Eleven control shafts pass through the wall of a camera housing rated to 100 m (1.0 MPa). Design the piece that carries and seals each one: 3,300 a year.

Measure from the wall's outer seat. The wall has an M10 x 1 thread under a counterbore 11 mm wide and 2.2 mm deep, meant for an 8.5 x 1.5 O-ring. The stainless shaft is 5.95 mm thick and carries two 3.5 x 1.5 O-rings in grooves with a 3.5 mm root, 1 and 7 mm below the seat. It goes in from the inner end. A collar on it lies 12.1 mm below the seat. An E-clip lies 3.3 mm above, over a PTFE washer 9 mm across and 0.25 mm thick, and passes on the water's 28 N. One shaft also slides 8 mm outwards, from rings at 6.5 and 9.5 mm; its collar lies at 20 mm, and a third ring like them at 12.4 mm, its detent, is drawn into the inner end. Outside is sea water and room for 16 mm diameter.

This is a bearing and two seals in one, so all its diameters should come from one chucking. It is turned in CW602N, a dezincification-resistant brass, which cuts freely and does not gall against a stainless shaft. The commoner C360 cuts a little more freely still, but slowly loses its zinc in sea water and turns porous, here on the head and as far in as the outer seals.

The bore is 6 mm. Over the shaft's 3.5 mm groove root that leaves 1.25 mm for a 1.5 mm cord, a squeeze of 17%. The 8.5 mm neck in the 11 mm counterbore gives the port O-ring the same. The inner mouth opens to 6.6 mm, because the rings stand 6.5 mm across and would be cut by a sharp edge.

A head 15 mm wide and 3 mm thick seats on the wall, and the body reaches 12 mm below it. Between clip and collar a shaft that only turns keeps about 0.15 mm of end play. Two 1.5 mm holes in the head take a pin spanner. They lie just outside the 9 mm washer, so its track stays smooth.

CAD program (FreeCAD, mm):

```python
"""Gland, turned in dezincification-resistant brass CW602N."""

from math import radians, tan
import FreeCAD as App
import Part
from FreeCAD import Vector

PORTS = {8: (0.75, 7, 1, 8.6, 1.5), 10: (1, 8.5, 1.5, 11, 2.2), 16: (1, 14.5, 1.5, 17, 2.2), 24: (1, 22.5, 1.5, 25, 2.2)}
GLAND_D = 15
GLAND_H = 3
GLAND_L = 12
GLAND_PINS = [Vector(x, 0, GLAND_H) for x in (-5.3, 5.3)]  # for a pin spanner


def turned(corners):
    """Revolves corners (radius, height) about the Z axis."""
    points = [Vector(r, 0, z) for r, z in corners]
    profile = Part.Face(Part.makePolygon(points + points[:1]))
    return profile.revolve(Vector(0, 0, 0), Vector(0, 0, 1), 360)


def bore(d, depth):
    """A hole under the origin, which ends in a drill's point."""
    return turned([(0, 0), (d / 2, 0), (d / 2, -depth), (0, -depth - d / 2 * tan(radians(20)))])


def spigot(d, length):
    """The neck and thread under the head of a piece that screws into a port."""
    _, neck, _, _, deep = PORTS[d]
    return [(d / 2 - 0.6, -length), (d / 2, 0.6 - length), (d / 2, -deep), (neck / 2, -deep), (neck / 2, 0)]


gland = turned([
    (3, -GLAND_L + 0.6),
    (3.3, -GLAND_L),
    *spigot(10, GLAND_L),
    (GLAND_D / 2 - 0.4, 0),
    (GLAND_D / 2, 0.4),
    (GLAND_D / 2, GLAND_H - 0.4),
    (GLAND_D / 2 - 0.4, GLAND_H),
    (3, GLAND_H),
])
for pin in GLAND_PINS:
    gland = gland.cut(bore(1.5, 1.6).translated(pin))

result = gland
Part.show(result)
```
